Each of a crawler's two lamp bars has a small wiring room at its rear that needs a cover, so 160 a year.

Datum is the centre of the bar's rear face. That face is the outline round three circles of 16 mm radius, centred at x -31 and 31 on y 0, and at x 0, y 3. The room is 48 by 16 mm, centred at y 1.5, and an O-ring of 1.5 mm cord lies in the face round it. M3 threads, 8 deep, are at x ±36, y 0. The lead makes its turn inside the room and needs no space in the cover.

When the camera is folded down, the lower bar's rear end goes between two hull cheeks 96 mm apart. Behind the face you have 20 mm. Inside is nitrogen at 0.5 bar; outside are dirty water and knocks against pipe walls.

Pressure hardly matters here: 0.5 bar on the sealed area is about 50 N. Knocks do, so the cap is a solid 12 mm piece of 6061 with a flat joint face, which is all the O-ring needs.

It follows the lamp's outline, 94 mm wide, and so passes between the cheeks with 1 mm a side. The rear edge is rounded to 5 mm, which helps it enter that gap and slide off a pipe joint.

Two M3 × 12 screws hold it. Their heads are sunk 6 mm, out of reach of a knock, with 6 mm of metal under them and 6 mm of thread in the lamp. At x ±36 the holes are outside the seal. The edge of each counterbore is still 8 mm from the cap's end, so it opens in the flat and not in the rounding.

The cap is milled from plate, joint face first, then polished.

The part in build123d (millimetres):

```python
"""Lamp cap. z backward from the lamp body's rear face."""

import math
from build123d import *

SIDES = (-1, 1)
CLEAR = {2: 2.4, 2.5: 2.9, 3: 3.4, 4: 4.5, 5: 5.5, 6: 6.6}
CAP_HEAD = {2: (3.8, 1.5), 2.5: (4.5, 2), 3: (5.5, 2.5), 4: (7, 3), 5: (8.5, 4), 6: (10, 5)}  # ISO 4762: head, key
LENSES = [(-31, 0), (0, 3), (31, 0)]
LAMP_R = 16
LAMP_TAIL_R = 5
LAMP_CAP_T = 12
LAMP_CAP_SCREW_X = 36
LAMP_CAP_SUNK = 6


def rad(angle):
    return math.radians(angle)


def polar(r, angle):
    return r * math.cos(rad(angle)), r * math.sin(rad(angle))


def section(*corners):
    """Half section of a round piece, from corners (diameter, z) or (diameter, z, chamfer)."""
    points = [Vector(c[0] / 2, 0, c[1]) for c in corners]
    outline = []
    for k, (corner, here) in enumerate(zip(corners, points)):
        neighbours = (points[k - 1], points[(k + 1) % len(points)])
        outline += [here + (p - here).normalized() * corner[2] for p in neighbours] if len(corner) > 2 else [here]
    return Face(Wire.make_polygon(outline))


def hole(*steps):
    """Sinks a hole of (diameter, depth) steps at the active locations."""
    corners = [(0, 0), *((d, -z) for d, z in steps), (0, -steps[-1][1])]
    add(Solid.revolve(section(*corners), 360, Axis.Z), mode=Mode.SUBTRACT)


def head_room(d):
    return round(CAP_HEAD[d][0] + 0.6, 1)


def counterbored(d, sunk, depth):
    wide = head_room(d)
    hole((wide, 0), (wide, sunk), (CLEAR[d], sunk), (CLEAR[d], depth))


def belt(*circles):
    """The outline round circles (x, y, r), given anticlockwise, that can be drawn larger all round."""
    def outline(more=0):
        edges, touch = [], []
        for (x0, y0, r0), (x1, y1, r1) in zip(circles, circles[1:] + circles[:1]):
            touch.append(math.degrees(math.atan2(y1 - y0, x1 - x0) - math.acos((r0 - r1) / math.hypot(x1 - x0, y1 - y0))))
        at = lambda c, angle: Vector(c[:2]) + Vector(polar(c[2] + more, angle))
        for k, c in enumerate(circles):
            sweep = (touch[k] - touch[k - 1]) % 360
            edges.append(Edge.make_three_point_arc(at(c, touch[k - 1]), at(c, touch[k - 1] + sweep / 2), at(c, touch[k])))
            edges.append(Edge.make_line(at(c, touch[k]), at(circles[(k + 1) % len(circles)], touch[k])))
        return Face(Wire(edges))
    return outline


lamp_outline = belt(*[(*LENSES[k], LAMP_R) for k in (0, 2, 1)])

with BuildPart() as cap:
    extrude(lamp_outline(), LAMP_CAP_T)
    fillet(cap.edges().group_by(Axis.Z)[-1], LAMP_TAIL_R)
    with Locations(*[(s * LAMP_CAP_SCREW_X, 0, LAMP_CAP_T) for s in SIDES]):
        counterbored(3, LAMP_CAP_SUNK, LAMP_CAP_T)

result = cap.part
```
